- Holds the front end of a cylindrical petrol tank above the right-hand track of a slope mower. A second bracket holds the rear end.
- Datum: the rear face of a vertical 6 mm frame plate. Distances outboard are from the machine's centreline, heights from the ground.
- Frame plate: two M8 bolts, 436 and 474 mm outboard, 318 mm high. The plate ends about 498 mm outboard at that height.
- Tank foot: flat underside 349 mm high, two M8 bolts 538 and 596 mm outboard, 62 mm behind the plate. The foot is 96 mm long across the machine.
- Tank end wall: 87 mm behind the plate.
- Below, a rubber track runs from 562 mm outboard, its top 286 mm high, and throws mud.
- Load: half of a 10 kg full tank, with shocks of 5 g: 250 N.
- 300 a year.

The tank sits outboard of anything it could be bolted to, so the bracket must reach sideways and rearward at once. An angle does both: 5 mm S235, laser-cut and folded once, 193 mm long. Its upright leg bolts to the frame plate and its shelf carries the foot.

The shelf's top is at 349 mm. It runs 79 mm back, which puts 12.5 mm of metal behind the holes for the foot's bolts and leaves 8 mm to the tank's end wall. A shock of 250 N at 62 mm bends the shelf with 16 N m. Across the foot's 96 mm of 5 mm plate that is about 40 MPa. The foot stands wholly outboard of the frame plate, so the angle passes the 16 N m inboard as a twist, to the 76 mm of upright leg that the plate backs. Less two 9 mm holes, 58 mm are left there, and they bend at about 66 MPa. The 93 mm from the outer frame bolt to the foot's middle add 23 N m, which the angle takes on edge at about 10 MPa. S235 yields at 235 MPa, so the bracket holds.

Outboard of the frame plate, the upright leg works as a rib under the shelf. Its lower edge rises from 302 to 319 mm toward the outer end, which gives the track and its mud more room where they pass beneath.

All four holes are 9 mm, enough play to line up a welded tank. The bracket is tumbled, then zinc plated.

The model, in build123d:

```python
"""Front tank bracket. Its face on the frame plate is y = 0; outboard is -x, rearward +y."""

import math
from build123d import *

CLEAR = {3: 3.2, 4: 4.2, 5: 5.5, 6: 6.6, 8: 9, 10: 11, 12: 13}  # holes for screws and rivets
BAY_FRONT, BAY_REAR = -312, 332
CROSS_HOLES, CROSS_HOLE_Z = (436, 474), 318
BODY_X = 420
TANK_X = -567
TANK_Z = 424
TANK_D = 150
TANK_L = 470
TANK_FOOT_L = 96
TANK_BOLTS = (-29, 29)
TANK_BOLT_OFF = 25
TANK_SEAT, TANK_BRACKET_T = TANK_Z - TANK_D / 2, 5


def outline(points, plane=Plane.XY):
    """A closed sketch through (x, y) or (x, y, corner radius)."""
    corners = []
    for before, here, after in zip([points[-1], *points], points, [*points[1:], points[0]]):
        p, radius = Vector(here[:2]), here[2] if len(here) > 2 else 0
        a, b = (Vector(before[:2]) - p).normalized(), (Vector(after[:2]) - p).normalized()
        half = math.radians(a.get_angle(b)) / 2
        reach = radius / math.tan(half)
        corners.append((p + a * reach, p + (a + b).normalized() * (radius / math.sin(half) - radius), p + b * reach) if radius else (p, None, p))
    with BuildSketch(plane) as sketch:
        with BuildLine():
            for (start, middle, end), following in zip(corners, [*corners[1:], corners[0]]):
                if middle is not None:
                    ThreePointArc(start, middle, end)
                if (following[0] - end).length > 1e-6:
                    Line(end, following[0])
        make_face()
    return sketch.sketch


def folded(points, thickness, plane, radius=None):
    """The section of a folded sheet, which lies to the left of the line through points."""
    radius = radius or thickness
    line = [Vector(p) for p in points]
    normals = [Vector(0, 0, 1).cross(b - a).normalized() for a, b in zip(line, line[1:])]
    near, far = [], []
    for p, a, b in zip(line, [normals[0], *normals], [*normals, normals[-1]]):
        q, turn = p + (a + b) * (thickness / (1 + a.dot(b))), a.cross(b).Z
        radii = (0, 0) if abs(turn) < 1e-9 else (radius + thickness, radius) if turn > 0 else (radius, radius + thickness)
        near.append((p.X, p.Y, radii[0]))
        far.append((q.X, q.Y, radii[1]))
    return outline(near + far[::-1], plane)


def holes(points, diameter, plane=Plane.XY):
    with BuildSketch(plane) as sketch:
        with Locations(*points):
            Circle(diameter / 2)
    return sketch.sketch


inner, outer, knee = -BODY_X - 2, TANK_X - TANK_FOOT_L / 2, -CROSS_HOLES[1] - 18
low, bolts = CROSS_HOLE_Z - 16, (BAY_REAR - BAY_FRONT - TANK_L) / 2 - TANK_BOLT_OFF
with BuildPart() as part:
    extrude(folded([(bolts + 17, TANK_SEAT), (0, TANK_SEAT), (0, low)], TANK_BRACKET_T, Plane.YZ.offset(outer)), inner - outer)
    extrude(outline([(knee, low), (outer, TANK_SEAT - 30), (outer, low)], Plane.XZ), -TANK_BRACKET_T, mode=Mode.SUBTRACT)
    extrude(holes([(-x, CROSS_HOLE_Z) for x in CROSS_HOLES], CLEAR[8], Plane.XZ), -TANK_BRACKET_T, mode=Mode.SUBTRACT)
    extrude(holes([(TANK_X + x, bolts) for x in TANK_BOLTS], CLEAR[8], Plane.XY.offset(TANK_SEAT)), -TANK_BRACKET_T, mode=Mode.SUBTRACT)

result = part.part
```
